Dirt and rain must stay out of a charging plug's open face between uses, and the cover must not get lost or need two hands in winter gloves. The nose to be covered is D-shaped, 62 mm across at the shoulder and 61.2 mm at its rim 37 mm ahead, with a flat on top 24 mm above the axis and windows from 14.5 to 26.5 mm ahead of the shoulder. The cover has to stay attached to the 17 mm cable, whose free part begins about 250 mm from the rim in a straight line; 50,000 a year, down to -30 °C.

A soft cup that stretches over the nose needs no latch, so cap, strap and ring are one TPE moulding. The bore is 61.4 mm at its mouth and follows the nose's taper, about 0.27 mm too small all round. Friction alone keeps it on, which is its weak point.

It is 34 mm deep and covers the windows. The wall, 1.9 mm at the mouth and 2.7 mm at the end plate, is thin enough to stretch, and the end plate of 2.3 mm, with a 3 mm brim round it, stiffens it. On the flat side a tab, 24 mm wide at its rounded end, stands about 30 mm beyond the brim for a gloved hand.

Opposite the tab, a strap of 5.5 by 2.6 mm and about 310 mm long leads to a ring. The ring's 18 mm bore turns and slides on the cable; it is threaded on before the plug is fitted. With the cap on, a strap of 265 mm would reach. To come off, though, the cup must first move 34 mm forward, which takes about 285 mm from brim to ring, so that strap would be some 20 mm short and have to be stretched each time. At 310 mm, about 25 mm is left for the bends at its ends. The strap is moulded in a curve, so the mould's parting line has to follow it.

The model, in CadQuery:

```python
"""Dust cap, drawn off the nose, with its ring in place on the cable.

Z = 0 is the cup's mouth, which sits 3 mm ahead of the nose's shoulder when the cap is on; Z points to the end plate.
The flat and the tab are turned 143 degrees clockwise from Y, seen from the end plate.
"""

import math
import cadquery as cq

DRAFT = 0.6
SLOPE = math.tan(math.radians(DRAFT))
NOSE_R = 31
FLAT_DROP = 7
NOSE_CORNER = 10
RIM_FILLET = 0.8
KNEE_Z, KNEE_Y, GRIP_ANGLE, WALL = -126, -9, 40, 3
NECK_LENGTH = 19
CABLE_D = 17
CABLE_R = CABLE_D / 2
CAP_H, CAP_WALL, CAP_GRIP, BRIM, BRIM_T, DISH_R, DISH_DEPTH = 37, 2.3, 0.3, 1.2, 3, 30, 0.7
TAB_REACH, TAB_R, TAB_BASE = 45, 12, 32
STRAP_W, STRAP_T, RING_R, RING_W, RING_Z = 5.5, 2.6, CABLE_R + 0.5, 7, 94
PLUG = (
    cq.Location((113, -191, 60))
    * cq.Location((0, 0, 0), (0, 0, 1), -25)
    * cq.Location((0, 0, 0), (1, 0, 0), -8.7)
    * cq.Location((0, 0, 0), (0, 1, 0), 2)
    * cq.Location(cq.Plane((0, 0, 0), (0, 0, -1), (0, -1, 0)))
)
NECK = (
    cq.Location((0, KNEE_Y, KNEE_Z))
    * cq.Location((0, 0, 0), (1, 0, 0), 180 - GRIP_ANGLE)
    * cq.Location((0, 0, WALL + NECK_LENGTH))
)
TAIL = PLUG * NECK
CAP, CAP_TURN = cq.Location((-22, 10, 0)) * cq.Location((0, 0, 0), (0, 0, 1), 15), -143
# The strap's loop makes it about 310 long, so that the cup comes off the nose without stretching it
STRAP_WAY = [(-26, 41, 28), (-29, 66, 17), (-20, 90, 8), (7, 98, 11), (48, 75, 31), (87, 17, 55), (112, -6, 61), (127, -15, 46)]
RING = cq.Plane((CAP.inverse * TAIL * cq.Location((0, 0, RING_Z))).toTuple()[0], (1, 0, 0), (0, 1, 0))


def d_shape(r, z):
    """A circle with a flat top and rounded corners at height z, parallel to the nose's outline."""
    reach = NOSE_R - NOSE_CORNER  # from the axis to the corners' centres
    corner = r - reach
    cy = reach - FLAT_DROP
    cx = math.sqrt(reach**2 - cy**2)
    middle = (math.pi / 2 + math.atan2(cy, cx)) / 2
    mx, my = cx + corner * math.cos(middle), cy + corner * math.sin(middle)
    ex, ey = cx * r / reach, cy * r / reach
    top = r - FLAT_DROP
    return (
        cq.Workplane("XY", origin=(0, 0, z))
        .moveTo(-cx, top)
        .lineTo(cx, top)
        .threePointArc((mx, my), (ex, ey))
        .threePointArc((0, -r), (-ex, ey))
        .threePointArc((-mx, my), (-cx, top))
        .close()
    )


def d_prism(r, start, end):
    """The nose's outline from start to end, narrowed by the draft."""
    end_r = r - SLOPE * abs(end - start)
    return cq.Workplane(obj=cq.Solid.makeLoft([d_shape(r, start).val(), d_shape(end_r, end).val()], True))


def strap_planes(count=40):
    """Planes across the strap from the cup's brim, opposite the tab, to the ring; their X is level."""
    turn = cq.Location((0, 0, 0), (0, 0, 1), CAP_TURN)
    root = cq.Vector(*(turn * cq.Location((0, -NOSE_R - 1, CAP_H - BRIM_T / 2))).toTuple()[0])
    leaves = cq.Vector(*(turn * cq.Location((0, -1, -0.3))).toTuple()[0])
    end = RING.origin + cq.Vector(-RING_R - 1, 0, 1)
    path = cq.Edge.makeSpline(
        [root, *[cq.Vector(*p) for p in STRAP_WAY], end],
        tangents=[leaves, cq.Vector(1, 0, -0.5)],
        scale=False,
    )
    planes = []
    for k in range(count + 1):
        along = path.tangentAt(k / count)
        planes.append(cq.Plane(path.positionAt(k / count), cq.Vector(0, 0, 1).cross(along), along))
    return planes


bore, brim_z = NOSE_R - CAP_GRIP, CAP_H - BRIM_T

# brim and pull tab
tab = (
    cq.Workplane("XY", origin=(0, 0, brim_z))
    .moveTo(-TAB_BASE / 2, bore - FLAT_DROP)
    .lineTo(TAB_BASE / 2, bore - FLAT_DROP)
    .lineTo(TAB_R, TAB_REACH)
    .threePointArc((0, TAB_REACH + TAB_R), (-TAB_R, TAB_REACH))
    .close()
    .extrude(BRIM_T)
)
cup = (
    d_shape(bore + CAP_WALL + BRIM, brim_z)
    .extrude(BRIM_T)
    .union(tab)
    .faces(">Z")
    .edges()
    .fillet(RIM_FILLET)
    .union(d_prism(bore + CAP_WALL, brim_z, 0))
    .cut(d_prism(bore, 0, brim_z))
    .cut(d_prism(DISH_R, CAP_H, CAP_H - DISH_DEPTH))
)

strap = cq.Workplane(
    obj=cq.Solid.makeLoft([cq.Workplane(plane).slot2D(STRAP_W, STRAP_T).val() for plane in strap_planes()])
)

# ring round the cable
ring = cq.Workplane(RING).circle(RING_R + CAP_WALL).circle(RING_R).extrude(RING_W / 2, both=True)

result = cup.rotate((0, 0, 0), (0, 0, 1), CAP_TURN).union(strap).union(ring)
```
